One nitrogen line at 4.8 bar has to feed four control boxes on the tray of a spin coater. The line arrives from the rear in a G1/8 fitting with 6 mm of thread, 13 mm across flats and 4.5 mm bore; the four branches leave to the right in M5 fittings with 4 mm of thread, 10 mm across flats and 2.5 mm bore. The distributor stands on the 1.5 mm tray, where M4 screws come up from below, 25 mm in front of and behind its middle, and the yearly need is 150.

A short aluminium bar with one drilled gallery is the simplest distributor: it has a single blind bore, so there is no plug that could leak. Dry nitrogen asks nothing special of the metal, so I use 6061, milled to 20 x 76 x 28 mm and anodised with the threads masked.

The gallery is the inlet's own core hole of 8.8 mm, run on to 69 mm depth. Its 61 mm² are three times the four branches' 20 mm² together, so the gallery itself hardly lets one box disturb another. The inlet fitting, which they also share, is narrower: its 16 mm² are three times one branch's 5 mm², but less than all four together, so boxes that draw hard at the same moment do feel each other there. Either side of the gallery 5.6 mm of wall remain, enough for the M5 fittings' 4 mm of thread.

The outlets are 14 mm apart, which leaves 4 mm between the fittings' flats. The gallery lies 19 mm up, because the M4 threads rise 8 mm from below and must not break into it; about 5 mm stay between them.

CAD program (FreeCAD, mm):

```python
"""Gas manifold."""

import FreeCAD as App
import Part
from FreeCAD import Vector

PIPE_D = 9.73
PIPE_PITCH = 0.907
PIPE_TAP = 8.5
THREADS = {2: (0.4, 1.6), 2.5: (0.45, 2.05), 3: (0.5, 2.5), 4: (0.7, 3.3), 5: (0.8, 4.2), 6: (1, 5), 8: (1, 7), PIPE_D: (PIPE_PITCH, 8.8), 64: (1.5, 62.5)}  # pitch, core
TRAY_T = 1.52
TRAY_FOOT = (20, 10, 4, 3)  # across, high, screw, seat
TRAY_Z = TRAY_FOOT[1]
TRAY_TOP = TRAY_Z + TRAY_T
BOX_H = 93
BOX_FOOT = (12, 6)
BOX_AT = [(434, y, TRAY_TOP + BOX_FOOT[1] + level * (BOX_H + BOX_FOOT[1])) for level in (0, 1) for y in (286, 389.5)]
GAS_WAY_D = 3
GAS_BAR = (20, 76, 28)
GAS_BAR_Z = 19
GAS_BAR_PITCH = 14
GAS_BAR_YS, GAS_BAR_SCREWS = [GAS_BAR_PITCH * (k - 2) for k in range(len(BOX_AT))], [(0, -25), (0, 25)]
GAS_BAR_BORE_L = GAS_BAR[1] / 2 - GAS_BAR_YS[0] + GAS_WAY_D


def core_depth(d, depth):
    """A core hole runs on under the tap's tip."""
    return depth + round(1.6 * THREADS[d][0], 1)


def tapped_hole(d, depth, at, direction, drilled=None):
    """A blind thread from a point into the part, as a solid to cut."""
    core = Part.makeCylinder(THREADS[d][1] / 2, drilled or core_depth(d, depth), at, direction)
    return core.fuse(Part.makeCylinder(d / 2, depth, at, direction))


GAS_BAR_INLET = Vector(0, GAS_BAR[1] / 2, GAS_BAR_Z)
GAS_BAR_OUTLETS = [Vector(GAS_BAR[0] / 2, y, GAS_BAR_Z) for y in GAS_BAR_YS]

bar = Part.makeBox(*GAS_BAR, Vector(-GAS_BAR[0] / 2, -GAS_BAR[1] / 2, 0))
holes = [tapped_hole(PIPE_D, PIPE_TAP, GAS_BAR_INLET, Vector(0, -1, 0), GAS_BAR_BORE_L)]
for at in GAS_BAR_OUTLETS:
    holes.append(Part.makeCylinder(2.5, GAS_BAR[0] / 2, at, Vector(-1, 0, 0)))  # M5
for x, y in GAS_BAR_SCREWS:
    holes.append(tapped_hole(4, 8, Vector(x, y, 0), Vector(0, 0, 1)))

result = bar.cut(holes)
Part.show(result)
```
